- Grip and quiet under the foot of a dancing robot, on a smooth indoor platform. It is glued to the underside of a flat metal sole.
- Datum: the point below the ankle. The sole runs from 50 mm inward to 93 mm outward and from 143 mm ahead to 164 mm behind. Its corners are rounded, 3 mm inside and 10 mm outside.
- The sole is open in two places, both 38 mm to either side: from 43 mm ahead to 43 mm behind, and from 65 to 149 mm behind.
- Screw heads, 5.7 mm across and 1.65 mm high, hang below it: 38 mm to either side at 53 mm ahead and behind, and 35 mm to either side at 136 mm ahead.
- 42 N per foot. Left and right soles are mirror images.
- 4 a year.

The screw heads must not touch the platform, so the pad is 2 mm thick against their 1.65 mm, with 7 mm holes round them.

A full sheet would hang loose across the sole's openings and could rock on its middle. I make it a frame that bears at the rim: 8 mm wide at sides and heel and 13 mm at the toe, where two screws pass. Two 16 mm bands cross it under the other four screws, where the leg's load comes down. All of it lies on solid metal.

The outline stays 1 mm inside the sole's edge, so no rubber shows or catches. About 114 cm² touches the floor, at 42 N / 11,400 mm² = 3.7 kPa.

It is cut from plain rubber sheet. Both faces are alike, so the same piece turned over fits the other foot.

CAD program (CadQuery, mm):

```python
"""Sole pad. A rubber frame under the sole's rim and screws, drawn for the left foot; turned over for the right.
The origin lies below the ankle, at half the pad's thickness; x runs outward and y toward the heel."""

import cadquery as cq

PAD_T = 2
RISER_Y = 53
RISER_SCREW_X = 38
FOOT_SCREWS = [(x, y) for x in (-RISER_SCREW_X, RISER_SCREW_X) for y in (-RISER_Y, RISER_Y)]
SOLE_IN, SOLE_OUT, SOLE_TOE, SOLE_HEEL = -50, 93, -143, 164
TOE_SCREWS = [(-35, -136), (35, -136)]


def sole_blank(thickness, inset=0):
    width = SOLE_OUT - SOLE_IN - 2 * inset
    length = SOLE_HEEL - SOLE_TOE - 2 * inset
    return (
        cq.Workplane("XY")
        .box(width, length, thickness)
        .edges("|Z and <X").fillet(3)
        .edges("|Z and >X").fillet(10)
        .translate(((SOLE_IN + SOLE_OUT) / 2, (SOLE_TOE + SOLE_HEEL) / 2, 0))
    )


rim, toe, x = 9, 14, (SOLE_IN + SOLE_OUT) / 2
bays = [(SOLE_TOE + toe, -RISER_Y - 8), (8 - RISER_Y, RISER_Y - 8), (RISER_Y + 8, SOLE_HEEL - rim)]

pad = sole_blank(PAD_T, inset=1)
for y0, y1 in bays:
    window = (
        cq.Workplane("XY")
        .box(SOLE_OUT - SOLE_IN - 2 * rim, y1 - y0, 2 * PAD_T)
        .edges("|Z").fillet(8)
        .translate((x, (y0 + y1) / 2, 0))
    )
    pad = pad.cut(window)

result = (
    pad.faces(">Z").workplane(origin=(0, 0, 0))
    .pushPoints(FOOT_SCREWS + TOE_SCREWS)
    .hole(7)
)
```
